- Forms one side of a robot's shank and passes drive torque at both ankle and knee.
- Datum: ankle axis and the drives' common output face; x runs to the knee axis at 235 mm, y rearward.
- Each output has a spigot 46 mm in diameter and 1.5 high, eight M6 threads on a 62 mm circle, the first 22.5° from x, and two blind 8 mm reamed holes at y ±30.
- Peak torque at either axis: 484 N m.
- A bridge to the opposite plate has M6 threads at x 111, y −13, 17 and 44.
- A flat cable loom, 13.9 x 3.2 mm, comes out of the ankle's centre and goes into the knee's centre, on the output side.
- A shroud leaves 14.5 mm outward from the output face.
- Its outside gets knocked. Build rate: 100 a year.

Screws alone won't hold this joint: eight M6 give 8 × 8,500 N × 0.15 × 31 mm = 316 N m of friction. The other 168 N m go to two pins 60 mm apart, 2,800 N each. Their holes are reamed to 7.98 mm through the plate, for a press fit.

Since the pins locate the plate, the bores over the spigots are 46.3 mm, loose enough not to fight them. They are 6 mm deep, which also lets the loom turn out of the axis. From there it lies in a groove 14.5 wide and 6 deep, covered by the plate itself.

The plate is 6061-T6, 13 mm thick. Even with the groove's depth taken off the full width, about 100 mm at the waist, the peak torque bends it with under 50 MPa against a yield of 240.

The screws have button heads, 3.3 mm high, which sink 4 mm; that leaves 9 mm under them and a flush outside. Cap heads, 6 mm high, would stand out 2 mm and strike the shroud. Everything that must align is cut from the inner face in one setting; the outer edge gets a 2.5 mm bevel.

The part in FreeCAD (millimetres):

```python
"""Shank drive plate. At ankle and knee, a round dowel places it on the output and a diamond pin clocks it; both share the torque with the screws"""

import math

import FreeCAD as App
import Part
from FreeCAD import Vector

LEG = 235  # shank and thigh, between centres
CLEAR = {6: 6.6}
COUNTERBORE = {6: 11}
EASE = 0.3


def circle_of(pcd, n, z=0, first=0):
    """n seats on a bolt circle about z."""
    angles = [math.radians(first + k * 360 / n) for k in range(n)]
    return [Vector(pcd / 2 * math.cos(a), pcd / 2 * math.sin(a), z) for a in angles]


def counterbored(seats, m, depth, sink):
    """Screw holes whose heads sit on the seats, sink below the face."""
    holes = []
    for s in seats:
        below = s - Vector(0, 0, sink)
        head = Part.makeCylinder(COUNTERBORE[m] / 2, sink, below)
        holes.append(head.fuse(Part.makeCylinder(CLEAR[m] / 2, sink + depth, below)))
    return holes


def reamed(seats, d, depth):
    """Holes for dowels and pilots, with a lead-in."""
    holes = []
    for s in seats:
        hole = Part.makeCylinder(d / 2, depth - EASE, s - Vector(0, 0, depth))
        lead_in = Part.makeCone(d / 2, d / 2 + EASE, EASE, s - Vector(0, 0, EASE))
        holes.append(hole.fuse(lead_in))
    return holes


def fillet_polyline(points, radius):
    """Edges of an open polyline with its inner corners rounded."""
    edges = []
    start = points[0]
    for before, corner, after in zip(points, points[1:], points[2:]):
        a = (before - corner).normalize()
        b = (after - corner).normalize()
        half = a.getAngle(b) / 2
        reach = radius / math.tan(half)
        middle = corner + (a + b).normalize() * (radius / math.sin(half) - radius)
        edges.append(Part.LineSegment(start, corner + a * reach).toShape())
        edges.append(Part.Arc(corner + a * reach, middle, corner + b * reach).toShape())
        start = corner + b * reach
    edges.append(Part.LineSegment(start, points[-1]).toShape())
    return edges


TRUNK = ((3, "blue"), (3.2, "red"), (3.2, "black"), (2.8, "yellow"), (1.7, "orange"))  # Ethernet; 48 V in two cores of 4 mm2; CAN and both stop loops; unswitched 48 V, 1 mm2


def breadth(cores):
    return sum(d for d, _ in cores)


PILOT = 46  # of the crossed roller bearing
OUTPUT = (62, 6, 8)  # bolt circle, thread, screws
LOOM_WAY = breadth(TRUNK) + 0.6
TIGHT = 0.02


def output_seats(z=0):
    pcd, _, count = OUTPUT
    return circle_of(pcd, count, z, 180 / count)


OUTPUT_DOWELS = (60, 8)  # circle, diameter


def output_dowel_seats():
    """Between the output's screws, square to the cable way."""
    return circle_of(OUTPUT_DOWELS[0], 2, 0, 90)


LEG_PLATE = 13
SHANK_BRIDGE = (-22, 56, 100, 122)  # front, rear, from, to
SHANK_SCREWS = (-13, 17, 44)
TRUNK_WAY = 6  # depth of the trunk's groove in shank and thigh


def shank_profile():
    """In (fore and aft, along the shank)."""
    edges = [Part.Arc(Vector(-52, 18), Vector(0, -55), Vector(54, -10)).toShape()]
    edges += fillet_polyline([Vector(54, -10), Vector(72, 125), Vector(72, 185), Vector(57, LEG + 15)], 150)
    edges.append(Part.Arc(Vector(57, LEG + 15), Vector(0, LEG + 59), Vector(-54, LEG - 24)).toShape())
    edges += fillet_polyline([Vector(-54, LEG - 24), Vector(-32, 165), Vector(-32, 80), Vector(-52, 18)], 90)
    return Part.Face(Part.Wire(edges))


def shank_plate(z0, z1):
    """In the ankle output's frame: x along the shank, y rearward."""
    face = shank_profile().rotated(Vector(0, 0, 0), Vector(1, 1, 0), 180)
    return face.translated(Vector(0, 0, z0)).extrude(Vector(0, 0, z1 - z0))


def shank_seats(z):
    return [Vector(sum(SHANK_BRIDGE[2:]) / 2, y, z) for y in SHANK_SCREWS]


SINK = 4  # of the screw heads in the shank's plates
BEVEL = 2.5
SPIGOT_PLAY = 0.3  # round the outputs' spigots in the drive plate, which the pins locate

ends = [Vector(0, 0, 0), Vector(LEG, 0, 0)]


def shank_dowel_seats():
    return [at + s for at in ends for s in output_dowel_seats()]


plate = shank_plate(-LEG_PLATE, 0)
plate = plate.makeChamfer(BEVEL, [e for e in plate.Edges if e.CenterOfMass.z < -LEG_PLATE + 0.01])
plate = plate.cut(reamed(ends, PILOT + SPIGOT_PLAY, TRUNK_WAY))
plate = plate.cut(reamed(shank_dowel_seats(), OUTPUT_DOWELS[1] - TIGHT, LEG_PLATE))
plate = plate.cut(Part.makeBox(LEG, LOOM_WAY, TRUNK_WAY, Vector(0, -LOOM_WAY / 2, -TRUNK_WAY)))  # cable way
screw_seats = [at + s for at in ends for s in output_seats(SINK - LEG_PLATE)] + shank_seats(SINK - LEG_PLATE)
plate = plate.cut(counterbored(screw_seats, 6, LEG_PLATE, SINK))

result = plate.removeSplitter()
Part.show(result)
```
